The jaws of a bolt cutter are driven through forked joints, and I need the bolt for them. The same bolt will also join the two handles, so that makes three a tool, 180,000 a year.

Measured from the outer face of the fork's first cheek, the second cheek ends at 16 mm. Between the cheeks is a gap of 8.3 mm, and an 8 mm thick tongue turns in it. All holes are 8 mm. An M6 lock nut, 7 mm high with a 10 mm hexagon, goes on the far side.

The rated cut puts up to 6.5 kN across the joint while it turns. At the handles the full swing is 114°. The nut must go fully tight without pinching the fork. Fitters have spanners for both ends. Expect rain and grit.

If the nut closed on the cheeks, it would squeeze the fork onto the tongue. So the bolt has a 7.9 mm shoulder, 16 mm long, and the nut tightens on its end. The tongue keeps its 0.3 mm of side play.

The shoulder's size is settled by wear more than by strength. On the 8 mm tongue the pressure is 6,500 / (7.9 × 8) = 103 MPa, while the shear is only 66 MPa.

Between shoulder and thread is a neck, 4.7 mm across and 1.5 mm long, so the nut reaches the shoulder before it can bind on the end of the thread. The M6 thread runs to 25 mm, which leaves 2 mm beyond the nut. The head is an 11 mm hexagon, 3.6 mm high.

It is cold headed from 23MnB4, thread rolled, hardened to 40 HRC and blackened.

The model, in CadQuery:

```python
"""Tail bolt."""

import math

import cadquery as cq

HINGE_D = 8
PIN_PLAY = 0.1
FORK_T = 16
TIP_CHAMFER = 0.6
SCREW_D = 6
HEX_AF, HEX_D, HEX_H, HEX_CHAMFER = 11, 12.6, 3.6, 0.6
HINGE_BOLT_L, NECK_D, NECK_L = 25, 4.7, 1.5  # the shoulder runs through both cheeks of a fork, and the nut tightens on it over a neck

bolt = (
    cq.Workplane("XY")
    .circle(HEX_D / 2)
    .extrude(HEX_H)
    .faces(">Z")
    .edges()
    .chamfer(HEX_CHAMFER)
    .intersect(cq.Workplane("XY").polygon(6, HEX_AF / math.cos(math.pi / 6)).extrude(HEX_H))
)
for d, start, end in (HINGE_D - PIN_PLAY, 0, FORK_T), (NECK_D, FORK_T, FORK_T + NECK_L), (SCREW_D, FORK_T + NECK_L, HINGE_BOLT_L):
    bolt = bolt.union(cq.Workplane("XY").workplane(offset=-start).circle(d / 2).extrude(start - end))
bolt = bolt.faces("<Z").edges().chamfer(TIP_CHAMFER)

result = bolt
```
